- Holds the outer rings of two thrust bearings down in their block, at the foot of a motor.
- Measured from the shaft axis and the top of the upper bearing.
- The outer ring is 22 mm across and stands 0.1 mm above the block.
- The inner ring, 12.5 mm across, and a 12 mm hub turn inside it at up to about 3,840 rpm.
- Four M4 cap screws pass down through the block at x ±14, y ±9.
- The motor housing's bore around it is 42 mm. A socket on the motor winding hangs 3 mm above the bearing.
- The screw shaft pushes the rings upward with up to 2 kN.
- Dry and enclosed, with grease nearby.
- 240 are needed each year.

A flat ring is enough, so it is laser-cut from 17-4PH stainless sheet, aged to condition H1025, tumbled and passivated.

The 18 mm hole covers 2 mm of the outer ring all round and clears the inner ring by 2.75 mm. The outside is 41.4 mm, 0.3 mm clear of the housing. Because the bearing stands 0.1 mm proud, the screws clamp the rings before the plate can rest on the block.

Thickness is squeezed from both sides. The socket allows less than 3 mm, so I take 2.5 mm. The plate bends most across its middle, at x = 0. Each half takes 1,000 N of thrust at about 10 mm radius, centred 2 × 10 / π = 6.4 mm from the middle, and its two screws hold it at 14 mm: 1,000 × 7.6 = 7,600 N mm. The section there is 41.4 − 18 = 23.4 mm wide: 6 × 7,600 / (23.4 × 2.5²) = 312 MPa.

That is half as much again as the yield of 304, about 210 MPa. The screw heads shorten the lever, but drawing the screws tight bends the plate too, by up to the bearing's 0.1 mm. With a modulus of 197,000 MPa that gives 0.1 × 197,000 × 2.5 / (2 × 7.6 × (6.4 + 7.6 / 3)) = 363 MPa. So 304 is too weak, and I take 17-4PH, which yields at 1,000 MPa in condition H1025. Even if the two stresses added up in full, they would make 675 MPa, about two thirds of that.

The part in FreeCAD (millimetres):

```python
"""Bearing retainer, of 17-4PH stainless sheet aged to H1025; 304 would yield."""

import FreeCAD as App
import Part
from FreeCAD import Vector

CLEAR = {2: 2.2, 2.5: 2.9, 3: 3.4, 4: 4.5, 5: 5.5, 6: 6.6, 8: 9}
RETAINER_T = 2.5
MOTOR_SCREWS = [(x, y) for x in (-14, 14) for y in (-9, 9)]

retainer = Part.makeCylinder(41.4 / 2, RETAINER_T)
retainer = retainer.cut(Part.makeCylinder(18 / 2, RETAINER_T))
for x, y in MOTOR_SCREWS:
    retainer = retainer.cut(Part.makeCylinder(CLEAR[4] / 2, RETAINER_T, Vector(x, y, 0)))

result = retainer
Part.show(result)
```
